- One of two side plates that join a scanner's arm to an actuator's pivot; a 46 mm spacer block lies between them.
- Datum: pivot axis at the inner face; y away from it toward the arm.
- Pivot: pin of 13.97 mm, ending 5.5 mm above the inner face. Its bush is 17.05 mm outside and 4 long, with its flange on the inner face.
- Arm: three 8 mm shoulder screws at (±14, 51) and (0, 42), gripping 58 mm over both plates and spacer. They carry the thrust in shear, with under 0.04 mm of play.
- Pressed 6 mm pins: (-13, 39.5) and (0, 54.5) to the spacer, (13, 39.5) for the arm.
- Load per plate: 1,000 N, in any direction in its plane.
- The plates come off for service.
- 600 a year; indoors.

The grip of 58 mm less the 46 mm spacer leaves 6 mm for each plate. That is enough for a 4.5 mm bush seat with a 14.5 mm window beyond it, and the pin ends 0.5 mm inside the outer face.

A flat part at 600 a year suits a laser-cut blank of 6061-T6, with the seat bored afterwards. The outline is an 18.5 mm radius round the pivot, 10 mm outside the bush seat, then straight sides widening to a 52 mm heel for the six holes.

With the load across the plate, at the first two pin holes it bends by 1,000 × 39.5 = 39,500 N mm. The plate is 48.6 mm wide there, less the holes, so the stress is about 21 MPa.

Screw play under 0.04 mm over three parts needs holes in line. All six are therefore reamed through both plates and the spacer at once: 8 mm H7 for the screws, 5.98 for the pressed pins. The three parts stay a set. The holes are masked when the plates are anodised.

The plate comes off for service, but its two pins sit 0.02 mm tight in plate and spacer alike, and with the six reamed holes alone nothing would draw it off them. It therefore has two M4 threads right through, tapped in the plate only, at (±6.5, 47), where the spacer behind is solid; a screw in the one midway between the pins jacks the plate off squarely. The other thread does this on the spacer's far side, where the same plate lies turned over. Each leaves 2.2 mm of metal to the nearest screw hole.

The part in OpenSCAD (millimetres):

```openscad
// Clevis plate. Its inner face lies on z = 0, with the pivot at the origin; the arm lies toward -y, so y runs against the brief's.

$fn = 96;
eps = 0.01;

LEAD_IN = 0.5;  // chamfer at seats and spigots
EDGE = 0.3;  // chamfer at small holes and thin rings
DOWEL_PRESS = 0.02;  // a dowel's hole is reamed so much under
NUT_PIVOT_D = 14;
PIVOT_WINDOW = 0.5;  // the hole beyond the bush is so much wider than the pivot
BUSH_WALL = 1.5;
BUSH_SEAT_L = 4.5;
CLEVIS_T = 6;
CLEVIS_R = 18.5;
CLEVIS_CORNERS = [[18, -60.5], [26, -51.5]];
CLEVIS_BOLTS = [[-14, -51], [14, -51], [0, -42]];
CLEVIS_BOLT_D = 8;  // H7, for the host's shoulder screws, ISO 7379 8 x M6, which take the thrust in shear: 75 MPa at the peak
CLEVIS_DOWELS = [[-13, -39.5], [0, -54.5]];
CLEVIS_PIN_HOLES = concat(CLEVIS_DOWELS, [[13, -39.5]]);  // the third stays open, for the host's locating pin
CLEVIS_DOWEL_D = 6;
CLEVIS_JACKS = [[-6.5, -47], [6.5, -47]];  // threads to jack the plate off its dowels: one lies midway between them on either side of the spacer
CLEVIS_JACK_D = 4;

// The room of a hole from z = 0 to length, with a lead-in at each end.
module through_hole(d, length, edge = EDGE) {
    r = d / 2;
    rotate_extrude()
        polygon([[0, -eps], [r + edge + eps, -eps], [r, edge], [r, length - edge],
                 [r + edge + eps, length + eps], [0, length + eps]]);
}

// The room of a pivot in a plate whose inner face is z = 0: the bush's seat, then the trunnion's window.
module bush_seat(pivot, thickness) {
    seat = pivot / 2 + BUSH_WALL;
    window = (pivot + PIVOT_WINDOW) / 2;
    rotate_extrude()
        polygon([[0, -eps], [seat + LEAD_IN + eps, -eps], [seat, LEAD_IN], [seat, BUSH_SEAT_L], [window, BUSH_SEAT_L],
                 [window, thickness - EDGE], [window + EDGE + eps, thickness + eps], [0, thickness + eps]]);
}

// Where a line from the corner touches a circle about the origin, anticlockwise of the corner.
function tangent_point(radius, corner) =
    let (angle = atan2(corner[1], corner[0]) + acos(radius / norm(corner)))
    radius * [cos(angle), sin(angle)];

CLEVIS_SIDE = concat(CLEVIS_CORNERS, [tangent_point(CLEVIS_R, CLEVIS_CORNERS[1])]);

difference() {
    linear_extrude(CLEVIS_T) {
        circle(CLEVIS_R, $fn = 192);
        polygon(concat(CLEVIS_SIDE, [for (i = [len(CLEVIS_SIDE) - 1 : -1 : 0]) [-CLEVIS_SIDE[i][0], CLEVIS_SIDE[i][1]]]));
    }
    bush_seat(NUT_PIVOT_D, CLEVIS_T);
    for (p = CLEVIS_BOLTS)
        translate(p) through_hole(CLEVIS_BOLT_D, CLEVIS_T);
    for (p = CLEVIS_PIN_HOLES)
        translate(p) through_hole(CLEVIS_DOWEL_D - DOWEL_PRESS, CLEVIS_T);
    for (p = CLEVIS_JACKS)
        translate(p) through_hole(CLEVIS_JACK_D, CLEVIS_T);  // M4
}
```
